Please design the mount for a small servo that drives a ball screw inside a hollow arm; 20 a year. Motor and screw must line up without shims.

All from the screw's axis. The mounting floor is 45 mm below, at the bottom of a channel 104.15 mm wide, and has two 9 mm holes 43 mm either side of the axis. The servo has a 60 mm square flange, 6 mm thick, a 50 mm pilot 3 mm long and four M4 screws, 16 mm long, on a 70 mm circle. A coupling 40 mm across starts 6 mm in front of the servo's face and must turn freely.

The servo weighs 1.35 kg and gives 1.27 N m, three times that at peak. The arm moves at 30 mm/s in a dusty shop, but the space inside is covered.

Torque and weight are small here, so alignment shapes the part. The plate is 104 mm wide and stands in the channel with 0.15 mm of play, which places the motor sideways. Its foot, 45 mm under the bore's axis, sets the height.

It is milled from 6061, 16 mm thick and 77 mm high. The 50 mm bore is cut from the motor's side with a small lead-in for the pilot. It goes right through at full diameter, because the coupling reaches 10 mm into the plate and keeps 5 mm of air around it there.

Four M4 threads pass through the plate, and the servo's screws reach 10 mm into them. Two M8 threads rise 25 mm from the foot. At 43 mm from the axis they pass outside both the bore and the motor's screws, with 5 mm of metal left at the plate's edge.

CAD program (build123d, mm):

```python
"""Y motor plate. The origin is on the screw's axis, in the servo's mounting face; z runs along the screw, away from the servo, and the foot lies toward -y."""

import math
from build123d import *

PY = (0, 1, 0)
UP = (0, 0, 1)
LOW = (Align.CENTER, Align.CENTER, Align.MIN)
CUT = Mode.SUBTRACT
PITCH = {3: 0.5, 4: 0.7, 5: 0.8, 6: 1, 8: 1.25, 10: 1.5, 12: 1.75, 16: 2, 20: 2.5, 24: 3}


def grid(xs, ys, zs):
    return [(x, y, z) for x in xs for y in ys for z in zs]


def both(v, middle=0):
    return (middle - v, middle + v)


def ring(count, circle, z=0, start=0):
    return [(circle / 2 * math.cos(a), circle / 2 * math.sin(a), z) for a in (math.radians(start + 360 * k / count) for k in range(count))]


SERVOS = {"Y": (60, 50, 70, 4, 14, 30, 5, 120), "X": (80, 70, 90, 5, 19, 35, 6, 150),
          "Z": (80, 70, 90, 5, 19, 35, 6, 180), "C": (180, 114.3, 200, 12, 42, 90, 12, 280)}
BLOCK_HALF = 52
SCREW_HIGH = 45
MOTOR_FOOT_XS, FOOT_THREAD = both(43), 25
MOTOR_PLATE_Z = (-98, -82)


def aim(point, way):
    return Plane(point, z_dir=way).location


def block(x, y, z, mode=Mode.ADD):
    with Locations((sum(x) / 2, sum(y) / 2, sum(z) / 2)):
        Box(abs(x[1] - x[0]), abs(y[1] - y[0]), abs(z[1] - z[0]), mode=mode)


def rods(points, way, d, length, mode=Mode.ADD):
    with Locations(*[aim(p, way) for p in points]):
        Cylinder(d / 2, length, align=LOW, mode=mode)


def drill(points, way, d, depth):
    rods(points, way, d, depth, CUT)


def tap(points, way, m, depth):
    """Blind tapped holes, drilled three pitches deeper than their thread."""
    drill(points, way, m, depth)
    drill(points, way, round(m - PITCH[m], 1), depth + 3 * PITCH[m])


def section(outside, bore=None, edge=0.5):
    """The half section of a round piece, as (diameter, z), with its square outer corners chamfered."""
    line = [Vector(d / 2, z) for d, z in outside + (bore or [(0, outside[0][1]), (0, outside[-1][1])])[::-1]]
    out = []
    for a, b, c in zip(line[-1:] + line, line, line[1:] + line[:1]):
        u, v = b - a, c - b
        if b.X and min(u.length, v.length) > 2.4 * edge and u.normalized().cross(v.normalized()).Z > 0.98:
            out += [b - u.normalized() * edge, b + v.normalized() * edge]
        else:
            out.append(b)
    return [(round(2 * p.X, 3), round(p.Y, 3)) for p in out]


def turn(outside, bore=None, edge=0.5, mode=Mode.ADD):
    with BuildSketch(Plane.XZ) as sketch:
        Polygon(*[(d / 2, z) for d, z in section(outside, bore, edge)], align=None)
    revolve(sketch.sketch, Axis.Z, mode=mode)


axis = "Y"

flange, pilot, circle, m = SERVOS[axis][:4]
z = (0, MOTOR_PLATE_Z[1] - MOTOR_PLATE_Z[0])
with BuildPart() as plate:
    block(both(BLOCK_HALF), (-SCREW_HIGH, flange / 2 + 2), z)
    turn([(pilot + 1, 0), (pilot, 0.5), (pilot, z[1])], edge=0, mode=CUT)
    drill(ring(4, circle, 0, 45), UP, m, z[1])
    tap(grid(MOTOR_FOOT_XS, [-SCREW_HIGH], [z[1] / 2]), PY, 8, FOOT_THREAD)

result = plate.part
```
